Two of these pieces, one on each side of an upright 60 mm square post, form the fork in which a lifting boom pivots. Measure from the pivot's axis: the post's front face is 60 mm behind it, and the post's top is 25 mm above. The pivot pin is 24.95 mm in diameter. The boom's hub, 59 mm wide, swings between the pair. The lift cylinder can push the boom outward with 6.9 kN, shared by both; a 200 N sideways haul at the far end adds a couple of 560 N m across them. The arm stands in a dusty depot. Production takes 600 pieces a year.

Sideways hauling loads the fork more than lifting does. With the two plates' middles 70 mm apart, 560 N m becomes 8 kN on each; half the cylinder's push raises that to 11.5 kN.

A flat laser-cut plate of 10 mm S235 is enough. The eye has 26 mm radius round a 25 mm hole, so 270 mm² remains beside the pin, stressed to 43 MPa. The laser cannot hold the pin's 0.05 mm play, and welding pulls the two holes out of line. So the hole is cut at 24 mm, and both are bored out and then reamed to 25 mm in one setting after the plates are welded to the post.

The plate lies flat on the post's side, which gives the 60 mm gap for the 59 mm hub. It reaches back to 108 mm from the pivot and down to 65 mm below it, covering most of the post's width for long welds. It stops 12 mm short of the post's rear face and 7 mm below its top, leaving room for the weld beads. Straight edges run tangent into the eye, without a notch.

The model, in build123d:

```python
"""Pivot lug, lying flat: the pivot's axis is z, y points up on the arm, and the post lies towards -x.

The places of post and pivot below count from the axis of the arm's elbow and from the floor.
"""

import math
from build123d import *

SUB = Mode.SUBTRACT


def sin(degrees):
    return math.sin(math.radians(degrees))


def cos(degrees):
    return math.cos(math.radians(degrees))


def polar(radius, degrees, centre=(0, 0)):
    return centre[0] + radius * cos(degrees), centre[1] + radius * sin(degrees)


def bearing_of(a, b):
    """The direction from a to b, in degrees."""
    return math.degrees(math.atan2(b[1] - a[1], b[0] - a[0]))


LUG = 10
POST = (60, 60, 4)
FRAME_POST_X, FRAME_POST_Z, FRAME_POST_L = 460, 2205, 490
PIVOT = (550, 2670)
PIVOT_LUG_R, PIVOT_LUG_BACK, PIVOT_LUG_DROP = 26, 108, 65
PIVOT_BUSH = (25, 32, 25, 39, 3.5)  # ISO 2795 flanged bush in the boom's hub: bore, outside, length, flange, its thickness. The lug has no bush, only a pin hole of the same bore, drawn as reamed; the laser cuts it at 24


def tangent(point, centre, radius, side):
    """Where a line from point touches a circle; side is 1 with the circle on its left."""
    return polar(radius, bearing_of(centre, point) + side * math.degrees(math.acos(radius / math.dist(point, centre))), centre)


def eye_outline(points, centre, radius):
    """An outline that runs anticlockwise through points and closes round an eye."""
    into, out = tangent(points[-1], centre, radius, 1), tangent(points[0], centre, radius, -1)
    sweep_angle = (bearing_of(centre, out) - bearing_of(centre, into)) % 360
    with BuildSketch() as sketch:
        with BuildLine():
            Polyline(out, *points, into)
            CenterArc(centre, radius, bearing_of(centre, into), sweep_angle)
        make_face()
    return sketch.sketch


back, front = -PIVOT_LUG_BACK, FRAME_POST_X + POST[0] / 2 - PIVOT[0]
top = FRAME_POST_Z + FRAME_POST_L - PIVOT[1] - 7
with BuildPart() as lug:
    with BuildSketch() as side:
        add(eye_outline([(back, top), (back, -PIVOT_LUG_DROP), (front, -PIVOT_LUG_DROP)], (0, 0), PIVOT_LUG_R))
        fillet(side.vertices().group_by(Axis.X)[0], 6)
        Circle(PIVOT_BUSH[0] / 2, mode=SUB)
    extrude(amount=LUG)

result = lug.part
```
